- Two of these make one soft roller that fends a hanging facade washer off the glass when it yaws. Each machine has two rollers; 200 halves a year.
- Each roller sits at the end of a 22 mm arm, more than 1 m out from its support, so weight matters.
- It is fixed on a plastic hub tube, 32 mm outside and 140 mm long, which turns on the arm. Collars stand 0.5 mm from the hub's ends, so the roller must not be wider than the hub.
- Load: up to 45 N at the rim, in brief touches.
- It must not scratch or mark glass, nor soak up water.

Closed-cell foam is soft on glass and takes up no water. A solid roller would hang needless weight on the long arm, so I make it hollow, and that is why it comes in halves: each is an open cup that a lathe can reach into.

A half is 285 mm across and 65 mm wide, giving a 130 mm roller, 5 mm short of the hub at each end. Rim and end wall are both 20 mm thick. The cavity, 245 mm across and 45 mm deep, takes away about half the foam.

The 20 mm rim also gives a broad ring, some 16,300 mm2 beside the 0.5 mm chamfer at the cavity's mouth, for gluing the two cups together. The end wall is bored to 32.1 mm and glued to the hub. A 4 mm radius softens the outer edge that meets the glass. I turn it from a cored blank, since 200 a year wouldn't repay a foam mould.

The part in build123d (millimetres):

```python
"""Side roller half."""

from build123d import *

ROLLER_BORE = 32.1
ROLLER_WALL = 20
SIDE_HOLLOW = 245
SIDE_ROLLER_D, SIDE_ROLLER_W, SIDE_ROLLER_R = 285, 130, 4


def facing(origin, z, x=None):
    """A place at origin whose own z points along z."""
    return Plane(origin, x_dir=x, z_dir=z).location


Z = Vector(0, 0, 1)
UP = (Align.CENTER, Align.CENTER, Align.MIN)


def drill(d, spots, way, depth=None):
    """Holes of diameter d: right through along way, or depth deep from each spot."""
    with Locations(*[facing(spot, way) for spot in spots]):
        Cylinder(d / 2, depth or 400, align=UP if depth else Align.CENTER, mode=Mode.SUBTRACT)


def rod(d, z0, z1, at=Location(), mode=Mode.ADD):
    with Locations(at * Pos(0, 0, z0)):
        Cylinder(d / 2, z1 - z0, align=UP, mode=mode)


d = SIDE_ROLLER_D
width = SIDE_ROLLER_W
shoulder = SIDE_ROLLER_R
hollow = SIDE_HOLLOW

with BuildPart() as half:
    rod(d, 0, width / 2)
    fillet(half.edges().sort_by(Axis.Z)[-1], shoulder)
    drill(ROLLER_BORE, [(0, 0, 0)], Z)
    drill(hollow, [(0, 0, 0)], Z, width / 2 - ROLLER_WALL)
    chamfer(half.edges().group_by(Axis.Z)[0].sort_by(SortBy.RADIUS)[0], 0.5)

result = half.part
```
